This plate is the floor of a quadcopter's body. Positions are in mm from the body's centre, nose toward -y.

- Four arms lie on the diagonals. Each has clamps at radius 123.5 and 169.5, with M3 screws on the arm's line and 17.5 to both sides.
- Each arm lifts 50 N at radius 335. A 3 mm plate, 31 above, shares the bending.
- M3 screws hold posts at (±68.5, 0), (±28, -90), (±40, 91), (±27.5, -140) and (±27.5, -102); a transmitter at (±15.25, -121 ±15.25); boards at (±15.25, ±15.25); a mast at (±13, 131 ±7).
- Each arm's heat sink has M3 screws at radius 57.5, 19 to the left looking outward, and radius 87, 19 to the right.
- A 3.5 kg load at 2 g hangs on four press nuts, shank 4.2, on the axes at 50.
- Two 3 mm cable ties pass at (-76.4, 1) and (-76.4, 19).
- 2,000 a year, at low cost.

Everything bolts to one flat face, so the part is a plate routed from 3 mm phenolic laminate: cheap, insulating and strong enough. An arm's moment at the inner clamp, 50 x 211.5 = 10.6 N m, becomes a pull of 311 N with the plates' middles 34 apart. Beside a lobe's window 22 x 3 is left, so that pull gives 4.7 MPa at most. Bending counts for more: the outer clamp lifts each plate with 115 N, 16 from the window's end to its middle, which gives some 56 MPa, about half the laminate's strength.

A 196 square carries the boards. Four lobes, 46 wide, run out to radius 176 under the clamps, with 25 radii where they leave the body. Tongues at nose and tail reach y ±144.5 for the front posts and the mast. Windows between the screws save mass.

Screw holes are 3.2. The press nuts get 4.1 holes, because laminate doesn't flow round a nut and the shank must go in tight. Slots of 6.5 x 3.2 pass the ties.

The part in build123d (millimetres):

```python
"""Lower plate."""

import math
from build123d import *

SIDES = (1, -1)
M3_CLEAR = 3.2
ARM_ANGLES = {"front left": -45, "rear left": 45, "rear right": 135, "front right": 225}
PLATE = 3
CLAMP_PITCH, CLAMP_SCREWS = 46, 35
ROOT_RADIUS = 146.5
BODY_HALF, BODY_BLEND = 98, 25
LOBE_WIDE, LOBE_END, CORNER = 46, 176, 5
LOBE_WINDOW, WINDOW_CORNER = (32, 24), 3
TONGUE = [(35, BODY_HALF), (31.5, 120), (31.5, 144.5)]
LOWER_WINDOWS = [(0, 72, 36, 28), (83, 0, 16, 40)]
PAYLOAD_PCD = 100  # four M3 press nuts for a load under the belly
NOSE_Y = -140
NOSE_POSTS = [(s * 27.5, y) for s in SIDES for y in (0, 38)]
NOSE_BOLTS = [(s * 28, 50) for s in SIDES]
TAIL_POSTS = [(s * 40, 91) for s in SIDES]
SIDE_POSTS = [(s * 68.5, 0) for s in SIDES]
BODY_POSTS = SIDE_POSTS + [(x, NOSE_Y + y) for x, y in NOSE_BOLTS] + TAIL_POSTS
CLINCH_HOLE = 4.1
MAST_Y = 131
MAST_SCREWS = [(sx * 13, sy * 7) for sx in SIDES for sy in SIDES]
STACK = 30.5
STACK_HOLES = [(sx * STACK / 2, sy * STACK / 2) for sx in SIDES for sy in SIDES]
ESC_RADIUS = 66
ESC_HOLES = [(x, s * 19) for x in (-8.5, 21) for s in SIDES]
VTX_Y = -121
RECEIVER_AT, RECEIVER, RECEIVER_TIES, TIE_SLOT = (-86.5, 10), (17, 7.5), (1, 19), (3.2, 6.5)  # its section under the ties
TIE_SLOT_X = RECEIVER_AT[0] + RECEIVER[0] / 2 + TIE_SLOT[0] / 2


def turned(points, angle):
    c, s = math.cos(math.radians(angle)), math.sin(math.radians(angle))
    return [(x * c - y * s, x * s + y * c) for x, y in points]


def on_arms(points):
    return [p for angle in ARM_ANGLES.values() for p in turned(points, angle)]


def mirrored(half):
    """An outline from its half at +x."""
    return half + [(-x, y) for x, y in reversed(half)]


CLAMP_HOLES = [(sx * CLAMP_PITCH / 2, sy * CLAMP_SCREWS / 2) for sx in SIDES for sy in SIDES]
KEY_HOLES = [(s * CLAMP_PITCH / 2, 0) for s in SIDES]
SINK_SCREWS = [ESC_HOLES[0], ESC_HOLES[3]]
PAYLOAD_NUTS = [p for angle in range(0, 360, 90) for p in turned([(PAYLOAD_PCD / 2, 0)], angle)]
VTX_POSTS = [(x, VTX_Y + y) for x, y in STACK_HOLES]


def outward(points, radius):
    return [(radius + x, y) for x, y in points]


def centre_outline(tongues):
    """The square body with its four lobes and their windows."""
    with BuildSketch() as outline:
        Rectangle(2 * BODY_HALF, 2 * BODY_HALF)
        for angle in (45, -45):
            RectangleRounded(2 * LOBE_END, LOBE_WIDE, CORNER, rotation=angle)
        fillet([v for v in outline.vertices() if abs(max(abs(v.X), abs(v.Y)) - BODY_HALF) < 0.01], BODY_BLEND)
        if tongues:
            half = [(x, -y) for x, y in reversed(TONGUE)] + TONGUE
            Polygon(*mirrored(half), align=None)
            fillet([v for v in outline.vertices() if abs(v.X) < TONGUE[0][0] + 1], CORNER - 1)
        with PolarLocations(ROOT_RADIUS, 4, 45):
            RectangleRounded(*LOBE_WINDOW, WINDOW_CORNER, mode=Mode.SUBTRACT)
    return outline.sketch


with BuildPart() as plate:
    with BuildSketch():
        add(centre_outline(True))
        for x, y, wide, long in LOWER_WINDOWS:
            with Locations((x, y)):
                RectangleRounded(wide, long, CORNER, mode=Mode.SUBTRACT)
        with Locations(*[(TIE_SLOT_X, y) for y in RECEIVER_TIES]):
            SlotOverall(TIE_SLOT[1], TIE_SLOT[0], rotation=90, mode=Mode.SUBTRACT)
    extrude(amount=PLATE)
    with Locations(*on_arms(outward(CLAMP_HOLES + KEY_HOLES, ROOT_RADIUS) + outward(SINK_SCREWS, ESC_RADIUS)), *BODY_POSTS, *STACK_HOLES, *VTX_POSTS,
                   *[(x, NOSE_Y + y) for x, y in NOSE_POSTS], *[(x, MAST_Y + y) for x, y in MAST_SCREWS]):
        Hole(M3_CLEAR / 2)
    with Locations(*PAYLOAD_NUTS):
        Hole(CLINCH_HOLE / 2)

result = plate.part
```
